This part is the frame and cylinder of a small air-driven sprue gripper; 2,000 are needed a year. Measure x forward from the shoulder that meets the robot's 12 mm round clamp, 15 mm wide, and y from the centre line. Two opposed pistons, 7 mm long with 10 mm U-cups, work across it at x 13.3 and travel 5.45 mm outward, fed at up to 8 bar from an M5 port on the clamp's axis. Two jaws 5.68 mm thick turn on 3 mm pins, 11.8 long, at x 33, y ±10, loading each pin with 132 N; their tails meet the pistons' outer faces, at y ±7.6 when open. Jaw roots must stop at x 43.4 near the centre line. A 4 mm spring crosses at x 38.9 and bows slightly. M4 screws enter at (4, ±8) and (30, 0) from either face. Thickness is limited to 15 mm.

The block and shank are one piece of 6061-T6, milled from flat bar with the shank turned, so no joint between them can leak or loosen. The shank carries only the port and a 2 mm air passage, which leaves 3.5 mm of wall under the clamp.

Two 10 mm bores meet at a 1.2 mm ridge on which the pistons rest. At 12.5 mm thick, the block keeps 1.25 mm over them: 3.2 MPa of hoop stress at 8 bar. Each bore opens into a side window of the same height, so the piston enters from outside, and an offset cone leads its seal past the window's floor.

The jaw slots are 5.8 mm high, giving 0.12 mm of play, 0.08 mm after plating and anodising, between cheeks 3.35 mm thick. Their round ends start behind the window's front wall, so the tail never meets a narrowed slot. Pin holes of 2.97 mm give the press fit. The 5 mm spring passage leaves room to bow, and the nose stops the jaws.

CAD program (CadQuery, mm):

```python
"""Body."""

import math
import cadquery as cq

BLOCK_L = 42.3
BLOCK_W = 27
BLOCK_T = 12.5
EDGE_CHAMFER = 1
CORNER_CLIP = 3.2
FRONT_BEVEL = 2.9
NOSE_X = 43.4
NOSE_W = 6.5
NOSE_ROOT_R = 0.5
WINDOW_X = 8.3
WINDOW_L = 18
WINDOW_H = 10
WINDOW_CHAMFER = 0.3
WINDOW_DEPTH = 2.8  # ahead of the cylinder
SLOT_H = 5.8
SLOT_X = 25  # centre of the slot's round rear end: behind the window's front wall, so that the tail has the slot's full height
WEB_W = 12.6
SHANK_D = 12  # fits the standard 12 mm round clamps of end-of-arm tooling; nothing moves inside it, and its wall is 3.5 at the least
SHANK_L = 16
SHANK_CHAMFER = 0.3
SHANK_ROOT_R = 0.2
MOUNT_D = 4  # ISO metric M4; tapped right through
MOUNT_HOLES = [(4, -8), (4, 8), (30, 0)]
MOUTH_CHAMFER = 0.25
PIVOT_X = 33
PIVOT_Y = 10
PIVOTS = [(PIVOT_X, -PIVOT_Y), (PIVOT_X, PIVOT_Y)]
PIN_HOLE_D = 2.97  # reamed H7, 0.02 to 0.03 tight on the 3 mm pins
SPRING_X = 38.9  # the jaw spring crosses the web here
SPRING_HOLE_D = 5  # leaves the spring room to bow as the jaws turn
SPRING_LEAD_IN = 0.25  # at both mouths of the passage
BORE_D = WINDOW_H  # H9 after anodising, Ra 0.4
RIDGE_W = 1.2  # left between the bores; both pistons rest on it
RIDGE_D = 8
LEAD_IN_D = 9.9  # a cone, set forward of the bore, leads the U-cup past the window's floor
LEAD_IN_OFFSET = 0.35
LEAD_IN_ANGLE = 30  # a side
PORT_D = 5  # ISO 16030 pneumatic port M5 x 0.8
PORT_PITCH = 0.8
PORT_THREAD_L = 6
PORT_CHAMFER = 0.1
PORT_DRILL_DEPTH = 15
PASSAGE_D = 2
DRILL_POINT = 140
PIN_D = 3
SHANK_END_X = -SHANK_L
BORE_X = WINDOW_X + BORE_D / 2
WINDOW_FLOOR_Y = BLOCK_W / 2 - WINDOW_DEPTH
PORT_CORE_D = PORT_D - PORT_PITCH
PISTON_Y = RIDGE_W / 2

# Block with its nose and clipped front corners
nose = cq.Workplane("XY").box(NOSE_X, NOSE_W, BLOCK_T, centered=(False, True, True))
body = (
    cq.Workplane("XY")
    .box(BLOCK_L, BLOCK_W, BLOCK_T, centered=(False, True, True))
    .edges("|Z and >X")
    .chamfer(CORNER_CLIP)
    .union(nose)
    .edges("|Z")
    .edges(
        cq.selectors.BoxSelector(
            (BLOCK_L - 0.1, -NOSE_W / 2 - 0.1, -1),
            (BLOCK_L + 0.1, NOSE_W / 2 + 0.1, 1),
        )
    )
    .fillet(NOSE_ROOT_R)
)

# A window in each side for the tail, with a chamfered mouth; the far one is like the near one
for way in (1, -1):
    window = (
        cq.Workplane(cq.Plane((WINDOW_X + WINDOW_L / 2, way * BLOCK_W / 2, 0), (1, 0, 0), (0, way, 0)))
        .slot2D(WINDOW_L, WINDOW_H)
        .extrude(-WINDOW_DEPTH)
    )
    body = body.cut(window)
body = (
    body.faces("<Y or >Y")
    .edges(
        cq.selectors.BoxSelector(
            (WINDOW_X, -BLOCK_W, -WINDOW_H / 2 - 0.1),
            (WINDOW_X + WINDOW_L, BLOCK_W, WINDOW_H / 2 + 0.1),
        )
    )
    .chamfer(WINDOW_CHAMFER)
)

# Chamfers on the long edges, and the front bevels; the underside is like the top
envelope = cq.Workplane("XY").box(NOSE_X, BLOCK_W, BLOCK_T, centered=(False, True, True))
body = body.intersect(envelope.edges("|X").chamfer(EDGE_CHAMFER))
body = body.intersect(envelope.edges("|Y and >X").chamfer(FRONT_BEVEL))

# Clamp shank, in one piece with the block
shank = cq.Workplane("YZ").circle(SHANK_D / 2).extrude(-SHANK_L)
body = (
    body.union(shank)
    .faces("<X")
    .edges()
    .chamfer(SHANK_CHAMFER)
    .edges(cq.selectors.NearestToPointSelector((0, 0, 0)))
    .fillet(SHANK_ROOT_R)
)

# Jaw slots on each side of the web
for way in (1, -1):
    slot = (
        cq.Workplane(cq.Plane((SLOT_X + BLOCK_L / 2, way * WEB_W / 2, 0), (1, 0, 0), (0, way, 0)))
        .slot2D(BLOCK_L + SLOT_H, SLOT_H)
        .extrude(BLOCK_W / 2)
    )
    body = body.cut(slot)

# Both cylinders with their lead-ins, and the hole through the ridge between them
for way in (1, -1):
    floor = cq.Workplane(cq.Plane((0, way * WINDOW_FLOOR_Y, 0), (1, 0, 0), (0, way, 0)))
    body = (
        body.copyWorkplane(floor)
        .pushPoints([(BORE_X, 0)])
        .cboreHole(RIDGE_D, BORE_D, WINDOW_FLOOR_Y - PISTON_Y, WINDOW_FLOOR_Y)
        .pushPoints([(BORE_X + LEAD_IN_OFFSET, 0)])
        .cskHole(RIDGE_D, LEAD_IN_D, 2 * LEAD_IN_ANGLE, WINDOW_DEPTH)
    )

# Air port, and the passage that opens through the ridge
point = (PORT_CORE_D - PASSAGE_D) / 2 / math.tan(math.radians(DRILL_POINT / 2))
port = (
    cq.Workplane("XY")
    .polyline(
        [
            (SHANK_END_X, 0),
            (BORE_X, 0),
            (BORE_X, PASSAGE_D / 2),
            (SHANK_END_X + PORT_DRILL_DEPTH + point, PASSAGE_D / 2),
            (SHANK_END_X + PORT_DRILL_DEPTH, PORT_CORE_D / 2),
            (SHANK_END_X + PORT_THREAD_L, PORT_CORE_D / 2),
            (SHANK_END_X + PORT_THREAD_L, PORT_D / 2),
            (SHANK_END_X + PORT_CHAMFER, PORT_D / 2),
            (SHANK_END_X, PORT_D / 2 + PORT_CHAMFER),
        ]
    )
    .close()
    .revolve(360, (0, 0, 0), (1, 0, 0))
)
body = body.cut(port)

# Passage of the jaw spring
for way in (1, -1):
    web = cq.Workplane(cq.Plane((0, way * WEB_W / 2, 0), (1, 0, 0), (0, way, 0)))
    body = (
        body.copyWorkplane(web)
        .pushPoints([(SPRING_X, 0)])
        .cskHole(SPRING_HOLE_D, SPRING_HOLE_D + 2 * SPRING_LEAD_IN, 90, WEB_W)
    )

# Mounting threads and pin holes, chamfered on both faces
for way in (1, -1):
    face = cq.Workplane(cq.Plane((0, 0, way * BLOCK_T / 2), (1, 0, 0), (0, 0, way)))
    body = (
        body.copyWorkplane(face)
        .pushPoints(MOUNT_HOLES)
        .cskHole(MOUNT_D, MOUNT_D + 2 * MOUTH_CHAMFER, 90, BLOCK_T)
        .pushPoints(PIVOTS)
        .cskHole(PIN_HOLE_D, PIN_D + 2 * MOUTH_CHAMFER, 90, BLOCK_T)
    )

result = body
```
